- Takes the torque of a gear wheel out to a lever at a robot's hip or knee, and turns an angle sensor at its other end.
- Datum: the middle of the gear unit, along the axis; the lever's side is negative.
- Ball bearings, bore 10, at ±14.5 to 19.5 and ±29 to 34.
- Wheel: bore 10, from -6.5 to -14, with a 3 mm pin hole across its hub at -11.2. Shims of about 0.5 mm lie against both inner bearings.
- A fixed yoke stands 6.2 mm from the axis, from -6 to 13.5.
- Lever: bore 10, from -39 to -51, with a 3 mm pin hole across it at -45.
- Sensor: a 3 mm flatted shaft whose tip is at 33.5, to be gripped at 37. Its body starts at 41.5.
- Load: 14 N m peak, both ways.
- Four a year.

Bearings, wheel and lever all have a 10 mm bore, so the shaft is 10 mm at both ends. Between -6.5 and 14 it is 11.5 mm. That gives the wheel and the far shims a shoulder 0.75 mm high, and still passes the yoke with 0.45 mm to spare.

The plain shaft sees 16 x 14,000 / (π x 10³) = 71 MPa in torsion. The cross pins are harder on it. Each end of a pin carries 1.4 kN, which is 198 MPa in the pin, and the pressure in the shaft's hole peaks near 280 MPa. The holes also weaken the section, so I turn it from 42CrMo4. They are reamed together with wheel and lever.

The sensor's end stops at 41, half a millimetre short of the sensor. It has a 3.1 mm hole, 8 mm deep, and an M3 thread from the side at 37 for a set screw on the flat.

CAD program (OpenSCAD, mm):

```openscad
// Joint shaft.

$fn = 96;
eps = 0.1;

PLATE = 2.5;
SHIM = 0.5;  // a pack of shims as drawn; it is made up between 0.2 and 0.8, in steps of 0.05
FLANGE = 1;  // of flanged bearings: thickness, and height over the outer ring
WHEEL_WEB = [6.5, 9.4];
UNIT_IN = 15.5;
SHAFT_D = 10;
PIN_D = 3;
WHEEL_PIN = -11.2;
SHAFT_SPAN = UNIT_IN - FLANGE;  // to the inner faces of its bearings
WAIST_D = 11.5;  // its middle, which passes under the yoke
LINK_IN = 30;
LINK_OUT = LINK_IN + PLATE;
LEVER_IN = 39;
LEVER_T = 12;
POT_SHAFT_D = 3;
POT_SHAFT = 11;
ARM_H = 12;
POT_GAP = 3.5;
POT_SCREW = 7.5;
CELL_X = LEVER_IN + LEVER_T / 2;

// Revolves (diameter, z) points about z.
module turn(profile) {
    rotate_extrude()
        polygon([for (p = profile) [p[0] / 2, p[1]]]);
}

function starts(d, z, c = 0.5) = [[d - 2 * c, z], [d, z + c]];

function ends(d, z, c = 0.5) = [[d, z - c], [d - 2 * c, z]];

module cross_pin(z, d = SHAFT_D, pin = PIN_D) {
    translate([0, 0, z])
        rotate([0, 90, 0])
            cylinder(d = pin, h = d + 2 * eps, center = true);
}

// The potentiometer's shaft goes into the end, and a set screw from that side bears on its flat.
module pot_socket(box, d = SHAFT_D, screw = 3, depth = POT_SCREW) {
    bore = POT_SHAFT_D + 0.1;
    top = box - POT_GAP;
    bottom = top - (POT_SHAFT - POT_GAP + 0.5);
    turn([[0, bottom - 0.3 * bore], [bore, bottom], [bore, top + eps], [0, top + eps]]);
    translate([0, 0, box - depth])
        rotate([0, 90, 0])
            cylinder(d = screw, h = d / 2 + eps);
}

module bevel_shaft(start, box) {
    turn(concat(
        [[0, start]],
        starts(SHAFT_D, start),
        [
            [SHAFT_D, -WHEEL_WEB[0]],
            [WAIST_D, -WHEEL_WEB[0]],
            [WAIST_D, SHAFT_SPAN - SHIM],
            [SHAFT_D, SHAFT_SPAN - SHIM]
        ],
        ends(SHAFT_D, box - POT_GAP),
        [[0, box - POT_GAP]]
    ));
}

difference() {
    bevel_shaft(-LEVER_IN - LEVER_T, LINK_OUT + ARM_H);
    cross_pin(WHEEL_PIN);
    cross_pin(-CELL_X);
    pot_socket(LINK_OUT + ARM_H);
}
```
